To the right of a robot's vertical arm, the carriage plate carries a stiffening rib, two switches and some cables. This part covers them from the front and from above.

Datum: the plate's back face; sideways from the plate's middle, heights from the middle of the beam behind it.

- The plate's right edge is at 153, its foot at height -95 and its top at height 370. A flat side wall there will hold the cover.
- The arm slides up and down with its right side at 94. A switch flag on that side reaches 99; it stands up to 66 mm forward and rises to height 320 at the top of the travel.
- Left of the arm stands another cover, its front 92 mm in front of the datum. The two fronts must line up.
- The rib reaches 75 mm forward, and from height -90 up to 350.
- Cables cross the plate's top edge up to height 383, coming from 22 mm behind the datum. They turn down from 20 mm in front of it.
- Visible part; 60 a year.

The cover left of the arm sets the front of this one at 92 mm. The rib comes 75 mm forward, so the inside of the sheet clears it by 15 mm. The front ends at height -93, just below the rib's foot and 2 mm above the plate's.

It is one strip of 1.5 mm DC01, laser-cut and rolled to a single bend, then powder-coated once its side wall is welded in. The 100 mm radius still clears the rib's upper corner by about 4 mm. The roof at height 405 leaves the cables 20 mm and runs 70 mm back behind the plate, over the place where they climb. Where they turn down in front of the plate, the bend leaves them about 15 mm.

The strip is 57 mm wide, from the plate's edge at 153 to 96, which leaves 2 mm to the moving arm. The arm's flag reaches 3 mm past that edge, but it runs inside the cover, 23 mm from the sheet at the nearest. It has no holes, since the side wall takes the screws.

The part in CadQuery (millimetres):

```python
"""Right cover shell.

x runs back from the plate's back face, y up from the beam's middle, and z to the right
from the strip's own middle, which is 124.5 to the right of the plate's middle.
"""

import cadquery as cq

SKIN = 1.5
COVER_FRONT = -92
COVER_BACK = 70
COVER_LOW = -93
COVER_TOP = 405
COVER_R = 100
RIGHT_COVER_W = 57

inner_r = COVER_R - SKIN

result = (
    cq.Workplane("XY")
    .moveTo(COVER_FRONT, COVER_LOW)
    .lineTo(COVER_FRONT, COVER_TOP - COVER_R)
    .tangentArcPoint((COVER_R, COVER_R), relative=True)
    .lineTo(COVER_BACK, COVER_TOP)
    .lineTo(COVER_BACK, COVER_TOP - SKIN)
    .lineTo(COVER_FRONT + COVER_R, COVER_TOP - SKIN)
    .tangentArcPoint((-inner_r, -inner_r), relative=True)
    .lineTo(COVER_FRONT + SKIN, COVER_LOW)
    .close()
    .extrude(RIGHT_COVER_W / 2, both=True)
)
```
